To take up backlash in a robot's last gear pair, a 64-tooth wheel of module 1 is made in two halves, and this is the loose one: it turns on a 35 mm tube beside the fixed half and meshes with the same 22-tooth pinion, 43 mm away. Four springs, 5 mm thick, 15 mm long free and 11.5 mm fitted, lie half in each wheel on a 47 mm circle and push with 48 N each; between them, four 5 mm sleeves, 6 mm long, pass through on a 44 mm circle. The backlash is 0.2 mm; it runs in grease, and the need is 40 a year.

This half has to turn freely by a small angle and carry only the springs' load: 4 × 48 × 0.0235 = 4.5 N m, or 141 N at the teeth.

It is 5.9 mm thick. The sleeves are 6 mm long, so their screws clamp the sleeves and leave this wheel 0.1 mm of end play. Taking up 0.2 mm at the teeth moves it 0.14 mm at the sleeves. The holes are 5.8 mm, giving 0.4 mm each way, with some left for runout.

The four spring pockets are 3 mm deep and as long as the free springs, but set off to one side. Only one end of each spring bears here; the other bears in the fixed half. Pocket floors have a 0.5 mm radius against cracks in the quench.

The steel is 42CrMo4, hobbed in one stack with its fixed half so that the teeth match, then hardened. The bore is ground to run on the tube.

The model, in CadQuery:

```python
"""J6 split wheel."""

import math
import cadquery as cq

LEAD_IN = 0.5
SEALS = {"J6 seal": (35, 42, 4)}
GEARS_6 = dict(module=1, wheel=64, face=12)
BACKLASH = 0.1
FLOAT = 0.1
SCISSOR_6 = dict(springs=(4, 47, 0), d=5, free=15, fitted=11.5, corner=1.6, hole=5.8)
NEST_FILLET = 0.5
TOOL_FLANGE = dict(gear_bolts=(4, 44))


def polar(r, degrees):
    return r * math.cos(math.radians(degrees)), r * math.sin(math.radians(degrees))


def around(tool, count, start):
    """Copies of a tool, evenly spaced round z."""
    shape = tool.val()
    return cq.Workplane("XY").polarArray(0, start, 360, count).eachpoint(lambda loc: shape.moved(loc))


def spring_nest(s):
    """Half of a scissor spring's room. It is as long as the free spring, and only its end on this side bears."""
    depth = s["d"] / 2 + NEST_FILLET
    # The floor is rounded in, against cracks in the quench.
    return (
        cq.Workplane("XY")
        .box(s["d"] + 2 * s["corner"], s["free"], depth + 1, centered=(True, True, False))
        .edges("|Z").fillet(s["corner"])
        .faces(">Z").edges().fillet(NEST_FILLET)
        .translate((s["springs"][1] / 2, (s["fitted"] - s["free"]) / 2, -1))
    )


def tooth_gap(module, count, height):
    """The gap between two involute teeth, on +x."""
    pitch = module * count / 2
    base, root, tip = pitch * math.cos(math.radians(20)), pitch - 1.25 * module, pitch + 1.1 * module

    def involute(r):
        a = math.acos(min(base / r, 1))
        return math.degrees(math.tan(a) - a)

    def flank(r, side):
        half_gap = 90 / count + math.degrees(BACKLASH / 2 / pitch) - involute(pitch) + involute(r)
        return polar(r, side * half_gap)

    middle = (root + tip) / 2 - 0.2 * module
    return (
        cq.Workplane("XY")
        .moveTo(*flank(root, -1))
        .threePointArc(flank(middle, -1), flank(tip, -1))
        .lineTo(*flank(tip, 1))
        .threePointArc(flank(middle, 1), flank(root, 1))
        .close()
        .extrude(height)
    )


gears = GEARS_6
module, wheel = gears["module"], gears["wheel"]
bore = SEALS["J6 seal"][0]
bolts, bolt_circle = TOOL_FLANGE["gear_bolts"]
scissor = SCISSOR_6

face = gears["face"] / 2 - FLOAT
# The turn of a split wheel against its mate, when its springs have closed the backlash.
taken_up = math.degrees(2 * BACKLASH / (module * wheel / 2))

gear = (
    cq.Workplane("XY")
    .circle(module * (wheel + 2) / 2)
    .circle(bore / 2)
    .extrude(face)
    .edges("%CIRCLE").chamfer(LEAD_IN)
    .faces(">Z").workplane(origin=(0, 0, face))
    .polarArray(bolt_circle / 2, 180 / bolts, 360, bolts)
    .hole(scissor["hole"])
)
gear = gear.cut(around(spring_nest(scissor), scissor["springs"][0], scissor["springs"][2] - taken_up))
gear = gear.cut(around(tooth_gap(module, wheel, face), wheel, 180 / wheel))

result = gear
```
